- Output arm of a micro servo: turns the shaft's rotation into the pull of a link wire. The user fits it by hand, in whichever direction suits.
- Datum: the servo's lid, Z 0, on the shaft's axis.
- Shaft: 25 rounded spline teeth, Ø2.99 over crests and Ø2.77 at roots, up to Z 1.7; then a plain Ø1.7 tip to Z 2.4.
- Retaining screw: Ø1.0 × 2.5, flange Ø2.9, threading into the tip.
- Link wire Ø0.6, 5.2 from the axis, wanted on four sides.
- A Ø1.6 screw head on the lid rises to Z 0.6, its centre about 3.2 from the axis. A ring round the shaft rises to Z 0.1.
- Load: 1.4 N at the link, 2.2 N if the servo stalls.
- Sweep within 8 of the axis. 300,000 a year; tools without slides.

Four link positions make a cross, with a Ø0.7 hole in each arm at radius 5.2 and tips at 6.9. PA6 is tough enough to be pressed on and knocked about, and it moulds in one straight draw.

The socket repeats the spline 0.02 smaller, so it grips without play when pushed on by hand. It is 1.4 deep and stops on the spline's top, which leaves the hub's foot at Z 0.3, clear of the ring. The hub is Ø4.2, giving about 0.6 of wall round the teeth.

The arms sit at the top of the 2.5 high part. Their undersides pass at Z 2.0, well over the screw head. The upper face stands at Z 2.8, above the shaft's tip, so the screw clamps the arm and not the shaft.

Each arm is 2.5 wide and 0.8 thick. At stall its root bends with 2.2 × 3.1 / (0.8 × 2.5² / 6) = 8 MPa. R1.0 fillets ease the inner corners.

The model, in CadQuery:

```python
"""Horn. Z 0 here is the hub's foot, which sits 0.3 above the servo's lid."""

import math
import cadquery as cq


def polar(centre, radius, angle):
    return (centre[0] + radius * math.cos(math.radians(angle)), centre[1] + radius * math.sin(math.radians(angle)))


LEAD_IN = 0.1  # chamfer at bores and spigots
EDGE_R = 0.1
PRESS = 0.02
GAP = 0.05
SPLINE_D = 3.0
SPLINE_ROOT_D = 2.78
SPLINE_TEETH = 25
SPLINE_UNDER = 0.01  # the shaft's teeth are this much under the two diameters above
TIP_D = 1.7
HORN_R, HORN_ARM_W, HORN_ARM_T, HORN_HUB_D, HORN_H = 6.9, 2.5, 0.8, 4.2, 2.5
HORN_HOLE_R, HORN_HOLE_D, HORN_SOCKET_H = 5.2, 0.7, 1.4


def spline_outline(play=0.0):
    """Rounded teeth and gaps of one width."""
    step = 360 / SPLINE_TEETH
    middle_r = ((SPLINE_D + SPLINE_ROOT_D) / 2 + play) / 2
    outline = cq.Workplane("XY").moveTo(*polar((0, 0), middle_r, -step / 4))
    for k in range(2 * SPLINE_TEETH):
        crest_d = SPLINE_ROOT_D if k % 2 else SPLINE_D
        outline = outline.threePointArc(
            polar((0, 0), (crest_d + play) / 2, k * step / 2),
            polar((0, 0), middle_r, (k + 0.5) * step / 2),
        )
    return outline.close()


arm = (
    cq.Workplane("XY", origin=(0, 0, HORN_H - HORN_ARM_T))
    .rect(2 * HORN_R, HORN_ARM_W)
    .extrude(HORN_ARM_T)
    .edges("|Z")
    .fillet(0.4 * HORN_ARM_W)
)
cross = (
    arm.union(arm.rotate((0, 0, 0), (0, 0, 1), 90))
    .edges("|Z")
    .edges(cq.selectors.BoxSelector((-HORN_ARM_W, -HORN_ARM_W, 0), (HORN_ARM_W, HORN_ARM_W, HORN_H)))
    .fillet(1.0)
    .faces(">Z")
    .edges()
    .fillet(1.5 * EDGE_R)
    .faces(">Z")
    .workplane(origin=(0, 0, 0))
    .polarArray(HORN_HOLE_R, 0, 360, 4)
    .hole(HORN_HOLE_D)
)
hub = cq.Workplane("XY").circle(HORN_HUB_D / 2).extrude(HORN_H - HORN_ARM_T)

horn = (
    cross.union(hub)
    .faces(">Z")
    .workplane(origin=(0, 0, 0))
    .hole(TIP_D + GAP)
    .cut(spline_outline(-SPLINE_UNDER - PRESS).extrude(HORN_SOCKET_H))  # pushes on the output's spline with about 7 N
    .cut(cq.Workplane(obj=cq.Solid.makeCone(SPLINE_D / 2 + LEAD_IN, SPLINE_ROOT_D / 2 - 0.05, 3 * LEAD_IN)))
)

result = horn
```
